Three status lamps sit on a circuit board deep inside a window robot, and the user must see them at the surface. Heights are from the board's upper face.

- Lamps: three in a row, 11 mm apart; leave the first 1.5 mm above the board free for them.
- Shell above: a flat seat on its underside at 10.8 mm, 5 mm wide and 29 mm long, centred on the row.
- Holes over the lamps: 3.2 mm through the shell and through a dark panel on it, whose outer face lies at about 14.0 mm and slopes by 8° across the row.
- Nothing may stand more than 0.3 mm proud of that face.
- The three lights must be told apart at arm's length.
- The shell comes off for repair, and the board stays behind.

Since the shell lifts off and the board stays, the guide belongs to the shell and must not touch the lamps. I make it one piece: three rods on a bar of 5 × 29 × 1.6 mm, glued to the flat seat. Three loose rods would each need placing and gluing.

Clear polycarbonate carries the light, and moulding gives rods and bar in one shot. Below the bar the rods run down to 2 mm above the board, close over the lamps, so that most of the light enters its own rod. Above it they pass the 3.2 mm holes with about 0.1 mm all round and end flat at 13.9 mm. Since the panel slopes, their lower edge stands up to 0.2 mm proud.

The rods taper slightly toward both ends, so each half leaves its side of the mould. The bar joins the rods and may leak a little light from one to the next; that is to be looked at on a lit sample.

The model, in CadQuery:

```python
"""Light guide. Three clear rods on a bar, from the lamps on the board up through the panel.

The model's z = 0 is the bar's upper face, on the shell's seat 10.8 mm above the board.
DOME_Z, GUIDE_Z and BOARD_Z are heights in the robot, from the glass.
"""

import math
import cadquery as cq

DRAFT = 0.6
DOME_Z = 67
DOME_R = 650
LAMP_X, LAMP_PITCH, LAMP_D = 93, 11, 3
LAMPS = [(LAMP_X, k * LAMP_PITCH) for k in (-1, 0, 1)]
GUIDE_Z, GUIDE_L, GUIDE_W = 57.4, 29, 5  # height of the shell's seat; length and width of the bar
DISC_T = 1.6
BOARD_Z, BOARD_T = 45, 1.6
BOARD_TOP = BOARD_Z + BOARD_T


def lean(height, draft=DRAFT):
    return abs(height) * math.tan(math.radians(draft))


def post(d, root, tip, draft=DRAFT):
    """A round post or core pin along Z, d across at its tip and wider at its root."""
    return cq.Solid.makeCone(
        d / 2 + lean(tip - root, draft),
        d / 2,
        abs(tip - root),
        cq.Vector(0, 0, root),
        cq.Vector(0, 0, tip - root),
    )


def dome_z(r):
    return DOME_Z - DOME_R + math.sqrt(DOME_R**2 - r**2)


part = cq.Workplane("XY").rect(GUIDE_W, GUIDE_L).extrude(-DISC_T).edges("|Z").fillet(1)
for _, y in LAMPS:
    part = part.union(post(LAMP_D - 0.06, 0, dome_z(LAMP_X) + 0.2 - GUIDE_Z).translate(cq.Vector(0, y, 0)))
    part = part.union(post(LAMP_D - 0.2, -DISC_T, BOARD_TOP + 2 - GUIDE_Z).translate(cq.Vector(0, y, 0)))

result = part
```
